On a gantry loader, a carriage plate 20 mm thick carries a vertical arm, and this cover hides the arm's upper part and holds one end of a small cable chain. Sizes count from the arm's axis, the plate's mid-thickness and the beam's centre height. The plate runs from 158 mm left to 132 mm right, and M5 threads sit in both side edges at heights 45 and 80. The arm reaches 118 mm forward and slides up through the cover. A drive and its leads fill the space more than 70 mm forward, up to height 120. The chain end sits inside the left wall, 78 mm forward, with M4 screws at heights 368 and 382. Cover the arm to height 425. The carriage runs in coolant mist and stops at up to 100 m/s² if it hits its end stop. Yearly need: 100.

The cover has to wrap the arm on three sides, stay open above and behind, and still be stiff enough for a chain. One folded sheet of 1.5 mm DC01 does this, painted after folding because bare DC01 would rust in the coolant mist. Three bends make a left wall, a 35 mm chamfer, a front and a right wall. The chamfer stiffens the tall left corner next to the chain.

The front stands 150 mm forward, about 31 mm clear of the arm. Below height 128 everything more than 70 mm forward is cut away for the drive. What remains are two side tabs down to height 35, which lap the plate's edges and take two M5 screws each.

The sheet weighs about 2.2 kg, so a stop at 100 m/s² pulls with some 220 N on four screws. Laser cutting puts the screw and chain holes in the flat blank, and the hood's screws are reached from the sides.

CAD program (FreeCAD, mm):

```python
"""Carriage hood."""

import math
import FreeCAD as App
import Part
from FreeCAD import Vector

X, Z = Vector(1, 0, 0), Vector(0, 0, 1)
CLEARANCE = {4: 4.5, 5: 5.5}
SKIN = 2
COVER_THICK = 1.5
ARM = 80
PLATE = 20
PLATE_X = (-158, 132)
COWL_Y, COWL_Z, COWL_CHAMFER = -150, (35, 128, 425), 35  # carriage hood: foot of its tabs, lower edge, top
Z_CHAIN_HOLES = (8, 22)
HG15_BLOCK = (61.4, 34, 28)
ARM_BACK_Y = -PLATE / 2 - HG15_BLOCK[2]

left, right, back = PLATE_X[0] - COVER_THICK / 2, PLATE_X[1] + COVER_THICK / 2, PLATE / 2


def envelope(offset):
    """Solid inside the hood's middle surface, grown by the offset, with rounded bends."""
    mitre = offset * math.tan(math.radians(22.5))
    corners = [
        (left - offset, back),
        (left - offset, COWL_Y + COWL_CHAMFER - mitre),
        (left + COWL_CHAMFER - mitre, COWL_Y - offset),
        (right + offset, COWL_Y - offset),
        (right + offset, back),
    ]
    points = [Vector(x, y, COWL_Z[0]) for x, y in corners]
    solid = Part.Face(Part.makePolygon(points + points[:1])).extrude(Z * (COWL_Z[2] - COWL_Z[0]))
    bends = [e for e in solid.Edges if e.BoundBox.ZLength > 1 and e.CenterOfMass.y < 0]
    return solid.makeFillet(1.5 * COVER_THICK + offset, bends)


hood = envelope(COVER_THICK / 2).cut(envelope(-COVER_THICK / 2))

# over the Z drive
hood = hood.cut(Part.makeBox(
    right - left + 2 * SKIN, -70 - (COWL_Y - SKIN), COWL_Z[1] - COWL_Z[0],
    Vector(left - SKIN, COWL_Y - SKIN, COWL_Z[0])))

holes = []
# screws into the sides of the carriage plate
for x, side in zip(PLATE_X, (-1, 1)):
    for z in (45, 80):
        holes.append(Part.makeCylinder(
            CLEARANCE[5] / 2, COVER_THICK, Vector(x + side * COVER_THICK, 0, z), X * -side))
# screws of the Z chain's end bracket
for z in Z_CHAIN_HOLES:
    holes.append(Part.makeCylinder(
        CLEARANCE[4] / 2, COVER_THICK, Vector(PLATE_X[0] - COVER_THICK, ARM_BACK_Y - ARM / 2, 360 + z), X))
hood = hood.cut(holes)

result = hood.removeSplitter()
Part.show(result)
```
